- Floor and side walls of a 30 kg stair-climbing robot; 100 a year; splashes and grit.
- Datum: rear shaft's middle; X forward, Y left, Z up, mm.
- Gearmotors up to 200 long lie across inside, on four M5 each. Left X 364.6, right X 442: circle 40, pilot 20, slide ±3. Left X 81.1: circle 70, pilot 40, slide −8/+3.
- Shaft blocks, both walls: M4 at X ±14, Z ±22.5; slide −8/+11; hubs and collars up to 31.75 across pass through.
- Axle spigots: 18, X 508.
- Skin's inside: X −43, Z 38, 20° ramp up aft of X −7.5, nose radius 36.5 about X 497, Z 1.5.
- Floor top Z −38. Battery bay 117 × 166.5 at X 173; hatch M3 at X 173 ±48, Y ±88.5 and X 173 ±63.5, Y 0. M4 studs: X 173 ±12, Y ±95; X 286 ±36, Y 97 and −74.
- Right wall: switch 12.7 (X 247, Z 3); charger 14 × 18 (328, −15), with M3 clinch nuts 13 before and behind its middle; set-up opening 24 × 10 (289, 8.5), with its cover's M3 clinch nuts 21 before and behind; radio-plate M3 at Z 31 (X 106, 134, 208) and Z −24 (X 106, 130, 165, 208).

The walls must hold motors, shaft and axle in line with each other, so floor and walls come from one blank. It is 3 mm 5052, laser-cut and folded up twice at an inner radius of 3 mm, then welded to the skin and powder coated. All holes are cut flat in one pass, and no dedicated tool is needed.

The tray is 226 mm wide outside and 220 inside, which leaves 20 mm beyond the longest motor for its leads. The floor runs from X 0 to 487. The walls run on to X −43 and 533.5, and their edges follow the inside of tail, deck and nose, so the skin locates on them for welding.

Everything that slides gets slots. The shaft's slot is 32.5 mm wide, about 0.4 mm clear of the largest collar on each side, with 19 mm between its end centres. The bosses get 18.2 mm holes. Hatch nuts and studs are pressed into 4.2 and 4 mm holes in the floor.

The model, in CadQuery:

```python
"""Hull tray. Floor and both side walls, folded from one blank."""

from math import asin, cos, degrees, radians, sin, tan
import cadquery as cq

WHEELBASE = 508
AXLE_HEIGHT = 91  # over the cleats
NOSE_UP = 44.5
LEFT, RIGHT = 1, -1
FRONT_TURN = {LEFT: 200, RIGHT: -16}  # of each drive wheel's first bolt; they stand six teeth apart
SHEET, SHEET_BEND = 3, 3  # 5052 sheet and its inner bend radius
HULL_Y, HULL_Z = 113, 41  # half width, half depth
WALL_Y = HULL_Y - SHEET
FLOOR_Z = SHEET - HULL_Z
FLOOR_END = 487
NOSE_X = 497
NOSE_R = (HULL_Z - FLOOR_Z) / 2
TAIL_X, RAMP_X, RAMP_ANGLE = -46, -8, 20
HATCH_X = 173
BAY_L, BAY_W = 117, 166.5  # the battery's opening in the floor
HATCH_SCREWS = [(x, y) for x in (-48, 48) for y in (88.5, -88.5)] + [(-63.5, 0), (63.5, 0)]
CLEAR = {3: 3.4, 4: 4.5, 5: 5.5}  # clearance holes
CLINCH_HOLE = {3: 4.2, 4: 5.4}
STUD_HOLE = 4
ARM_L = 357
ARM_TIP_R = 25.5
ARM_TURN = -NOSE_UP - degrees(asin((AXLE_HEIGHT - ARM_TIP_R) / ARM_L))
BOSS_SPIGOT_D = 18
LOCK_SCREWS = [(x, z) for x in (-14, 14) for z in (-22.5, 22.5)]
BLOCK_TRAVEL, SHAFT_SLOT_W = (-8, 11), 32.5  # aft it takes up 1 % of the track; forward the track passes over a wheel's teeth
DRIVE_UNIT = dict(head=(52, 53), can=(68, 100), brake=(47, 28), shaft=(12, 27), key=4, seat=2.5, pilot=20, screw_r=20, tab_r=29, travel=(-3, 3))
FLIPPER_UNIT = dict(head=(60, 80), can=(54, 92), brake=(37, 28), shaft=(16, 25), key=5, seat=3, pilot=40, screw_r=35, tab_r=23, travel=(BLOCK_TRAVEL[0], 3), flange=12)
CHAIN_25 = dict(pitch=6.35, roller=3.3, inner=3.18, plate=0.76, high=5.8, pin=2.3, long=7.9, bevel=(1.2, 0.7))  # ANSI #25
CHAIN_35 = dict(pitch=9.525, roller=5.08, inner=4.78, plate=1.25, high=8.8, pin=3.6, long=11.9, bevel=(4.5, 1.1))  # ANSI #35
WHEEL_SPROCKET_TEETH, DRIVE_PINION_TEETH, SHAFT_SPROCKET_TEETH, FLIPPER_PINION_TEETH = 35, 18, 31, 13
KEY_TURN = ARM_TURN + 90
LEFT_DRIVE = (CHAIN_25, WHEEL_SPROCKET_TEETH, DRIVE_PINION_TEETH, -143.4, 72, FRONT_TURN[LEFT])
RIGHT_DRIVE = (CHAIN_25, WHEEL_SPROCKET_TEETH, DRIVE_PINION_TEETH, -66, 48, FRONT_TURN[RIGHT])
FLIPPER_DRIVE = (CHAIN_35, SHAFT_SPROCKET_TEETH, FLIPPER_PINION_TEETH, 81.1, 40, KEY_TURN)
FLIPPER_X = FLIPPER_DRIVE[3]
MOTORS = [(LEFT, WHEELBASE + LEFT_DRIVE[3], DRIVE_UNIT), (RIGHT, WHEELBASE + RIGHT_DRIVE[3], DRIVE_UNIT), (LEFT, FLIPPER_X, FLIPPER_UNIT)]  # side, X, sizes
SWITCH_AT = (247, 3)
SWITCH_HOLE = 12.7
COVER_AT = (289, 8.5)
COVER_SCREW_X = 21
SERVICE_SLOT = (24, 10)  # for the controllers' set-up lead
SOCKET_AT = (328, -15)
SOCKET_BODY = (14, 18)
SOCKET_SCREW_X = 13
RADIO_SCREWS = [(106, 31), (134, 31), (208, 31), (106, -24), (130, -24), (165, -24), (208, -24)]
SADDLE_STUDS = [(x, y) for x in (-12, 12) for y in (95, -95)]
PLATE_X = 286
PLATE_STUDS = [(x, y) for x in (-36, 36) for y in (97, -74)]


def polar(r, angle):
    return r * cos(radians(angle)), r * sin(radians(angle))


def moved(points, x, y):
    return [(a + x, b + y) for a, b in points]


def motor_screws(unit):
    return [polar(unit["screw_r"], angle) for angle in (45, 135, 225, 315)]


def hull_profile(inset, y):
    """The side view of the skin that runs round nose, deck and tail, one sheet thick from y; inset = SHEET is its inside."""
    low, high, back = FLOOR_Z + inset, HULL_Z - inset, TAIL_X + inset
    ramp = RAMP_X + inset * tan(radians(RAMP_ANGLE / 2))
    return (
        cq.Workplane("XZ", origin=(0, y, 0))
        .moveTo(NOSE_X, low)
        .lineTo(ramp, low)
        .lineTo(back, low + (ramp - back) * tan(radians(RAMP_ANGLE)))
        .lineTo(back, high)
        .lineTo(NOSE_X, high)
        .threePointArc((NOSE_X + NOSE_R - inset, (low + high) / 2), (NOSE_X, low))
        .close()
        .extrude(SHEET)
        .edges("|Y")
        .edges("not >X")
        .fillet(SHEET_BEND + SHEET - inset)
    )


def wall_cutouts(side, y):
    """Slots and holes of one side wall, as (X, Z)."""
    slide, middle = BLOCK_TRAVEL[1] - BLOCK_TRAVEL[0], sum(BLOCK_TRAVEL) / 2
    plane = cq.Workplane("XZ", origin=(0, y, 0))
    cuts = (
        plane.pushPoints([(WHEELBASE, 0)])
        .circle(BOSS_SPIGOT_D / 2 + 0.1)
        .extrude(SHEET)
        .pushPoints([(middle, 0)])
        .slot2D(slide + SHAFT_SLOT_W, SHAFT_SLOT_W)
        .extrude(SHEET)
        .pushPoints(moved(LOCK_SCREWS, middle, 0))
        .slot2D(slide + CLEAR[4], CLEAR[4])
        .extrude(SHEET)
    )
    for x, unit in [(x, unit) for on, x, unit in MOTORS if on == side]:
        aft, fore = unit["travel"]
        centre = x + (aft + fore) / 2
        pilot = unit["pilot"] + 0.5
        cuts = (
            cuts.pushPoints([(centre, 0)])
            .slot2D(fore - aft + pilot, pilot)
            .extrude(SHEET)
            .pushPoints(moved(motor_screws(unit), centre, 0))
            .slot2D(fore - aft + CLEAR[5], CLEAR[5])
            .extrude(SHEET)
        )
    if side == RIGHT:
        clinch_nuts = moved([(-COVER_SCREW_X, 0), (COVER_SCREW_X, 0)], *COVER_AT)
        clinch_nuts += moved([(-SOCKET_SCREW_X, 0), (SOCKET_SCREW_X, 0)], *SOCKET_AT)
        socket = (
            plane.pushPoints([SOCKET_AT])
            .rect(SOCKET_BODY[0] + 0.5, SOCKET_BODY[1] + 0.5)
            .extrude(SHEET)
            .edges("|Y")
            .fillet(1.5)
        )
        cuts = (
            cuts.pushPoints([SWITCH_AT])
            .circle(SWITCH_HOLE / 2)
            .extrude(SHEET)
            .pushPoints([COVER_AT])
            .slot2D(*SERVICE_SLOT)
            .extrude(SHEET)
            .pushPoints(clinch_nuts)
            .circle(CLINCH_HOLE[3] / 2)
            .extrude(SHEET)
            .pushPoints(RADIO_SCREWS)
            .circle(CLEAR[3] / 2)
            .extrude(SHEET)
            .union(socket)
        )
    return cuts


def floor_cutouts():
    return (
        cq.Workplane("XY", origin=(0, 0, -HULL_Z))
        .pushPoints([(HATCH_X, 0)])
        .rect(BAY_L, BAY_W)
        .extrude(SHEET)
        .edges("|Z")
        .fillet(5)
        .pushPoints(moved(HATCH_SCREWS, HATCH_X, 0))
        .circle(CLINCH_HOLE[3] / 2)
        .extrude(SHEET)
        .pushPoints(moved(SADDLE_STUDS, HATCH_X, 0) + moved(PLATE_STUDS, PLATE_X, 0))
        .circle(STUD_HOLE / 2)
        .extrude(SHEET)
    )


bend_top = FLOOR_Z + SHEET_BEND
bend_y = WALL_Y - SHEET_BEND
tray = (
    cq.Workplane("YZ")
    .moveTo(-bend_y, -HULL_Z)
    .lineTo(bend_y, -HULL_Z)
    .radiusArc((HULL_Y, bend_top), -(SHEET_BEND + SHEET))
    .lineTo(WALL_Y, bend_top)
    .radiusArc((bend_y, FLOOR_Z), SHEET_BEND)
    .lineTo(-bend_y, FLOOR_Z)
    .radiusArc((-WALL_Y, bend_top), SHEET_BEND)
    .lineTo(-HULL_Y, bend_top)
    .radiusArc((-bend_y, -HULL_Z), -(SHEET_BEND + SHEET))
    .close()
    .extrude(FLOOR_END)
    .cut(floor_cutouts())
)
for side, start in ((LEFT, HULL_Y), (RIGHT, -WALL_Y)):
    tray = tray.union(hull_profile(SHEET, start).cut(wall_cutouts(side, start)))

result = tray
```
